A robot's claw pitches up and down in a fork on top of its body; this is the fork. Datum is the body's top face, directly below the pitch axis.

The axis is level, 52.5 mm up. The wrist fits in a clear width of 52.5 mm. On one side a servo horn, 20 mm across with four M3 threads on a 14 mm circle, lies against the fork's inner face. Its centre screw, with a 5.6 mm head, goes in from outside. On the other side the fork holds a flanged bearing of 3 x 8 x 4 mm, pressed in from outside.

The body offers four M3 holes on a 14 mm circle round the datum. On a full battery the stalled servo puts 1.64 N m into the horn's side alone. The claw moves from 15° below level to 80° above.

Indoor use; 300 a year.

The bearing and the horn must share one axis across a gap of 52.5 mm. I bend a single strap of 2 mm 5052 into a U and ream both hub holes in line after bending. The horn doesn't enter its hub hole but is placed by its four screws, so their 3.2 mm holes are drilled after bending too, in a jig centred on the reamed hole. The bends' tolerance then drops out, and the screws' play of 0.1 mm to each side remains. Both hub holes are 7.99 mm: a press fit for the bearing on one side, and room for the centre screw's head on the other. A 0.3 mm lead-in marks the side where the bearing enters. The holes are masked during anodising.

The strap is 25 mm wide, which covers the 20 mm horn, and the arms end in half circles round the axis. Only the horn's arm takes the servo's torque. It bends edgewise with 1,640 N mm / 208 mm³ = 8 MPa. The floor is twisted instead, to about 64 MPa at its outer hole, which 5052 stands.

Four 3.2 mm holes round an 8 mm one fix the floor to the body. The further small holes in arms and floor are spare.

The part in build123d (millimetres):

```python
"""U bracket."""

import math
from build123d import *

SHEET = 2
BEND_R = 2
BEND_OUT = BEND_R + SHEET
M3_HOLE = 3.2  # ISO 273, fine
LEAD_IN = 0.3  # chamfer where the bearing enters
HUB_HOLE = 8  # in the middle of the floor's screw holes
HORN_PCR = 7  # 25T disc horn: four M3 on a circle of 14
BEARING_D = 8
BEARING_SEAT = BEARING_D - 0.01  # N7, a light press fit
FORK = 52.5  # clear width between the arms
WRIST_H = 52.5
STRAP_W = 25  # of arms and floor
U_ARM_HOLES, U_FLOOR_HOLE = (17, 34), 18
U_SMALL_HOLE, U_SMALL_PCR = 2, 9


def seats(edges):
    """The rims of bearing seats among these edges."""
    return edges.filter_by(GeomType.CIRCLE).filter_by(lambda edge: math.isclose(edge.radius, BEARING_SEAT / 2))


def hub_pattern(centre=HUB_HOLE):
    """A centre hole and the four screw holes round it, for the horn or the body."""
    with BuildSketch() as holes:
        Circle(centre / 2)
        with PolarLocations(HORN_PCR, 4):
            Circle(M3_HOLE / 2)
    return holes.sketch


HUB = hub_pattern()
SEAT_HUB = hub_pattern(BEARING_SEAT)


def u_arm_holes():
    """Round the pitch axis, y up."""
    with BuildSketch() as holes:
        add(SEAT_HUB)
        with PolarLocations(U_SMALL_PCR, 4, 45):
            Circle(U_SMALL_HOLE / 2)
        with Locations(*[(0, z - WRIST_H) for z in U_ARM_HOLES]):
            Circle(M3_HOLE / 2)
    return holes.sketch


arm_holes, height = u_arm_holes(), WRIST_H + STRAP_W / 2
with BuildPart() as bracket:
    with BuildSketch(Plane.XZ) as section:
        Rectangle(FORK + 2 * SHEET, height, align=(Align.CENTER, Align.MIN))
        fillet(section.vertices().group_by(Axis.Y)[0], BEND_OUT)
        with Locations((0, SHEET)):
            RectangleRounded(FORK, 2 * height, BEND_R, align=(Align.CENTER, Align.MIN), mode=Mode.SUBTRACT)
    extrude(amount=STRAP_W / 2, both=True)
    with BuildSketch(Plane.YZ):
        SlotCenterToCenter(2 * WRIST_H, STRAP_W, rotation=90)
        with Locations((0, WRIST_H)):
            add(arm_holes, mode=Mode.SUBTRACT)
    extrude(amount=FORK, both=True, mode=Mode.INTERSECT)
    with BuildSketch():
        add(HUB)
        with GridLocations(2 * U_FLOOR_HOLE, 0, 2, 1):
            Circle(M3_HOLE / 2)
    extrude(amount=SHEET, mode=Mode.SUBTRACT)
    chamfer(seats(bracket.edges().group_by(Axis.X)[-1]), LEAD_IN)

result = bracket.part
```
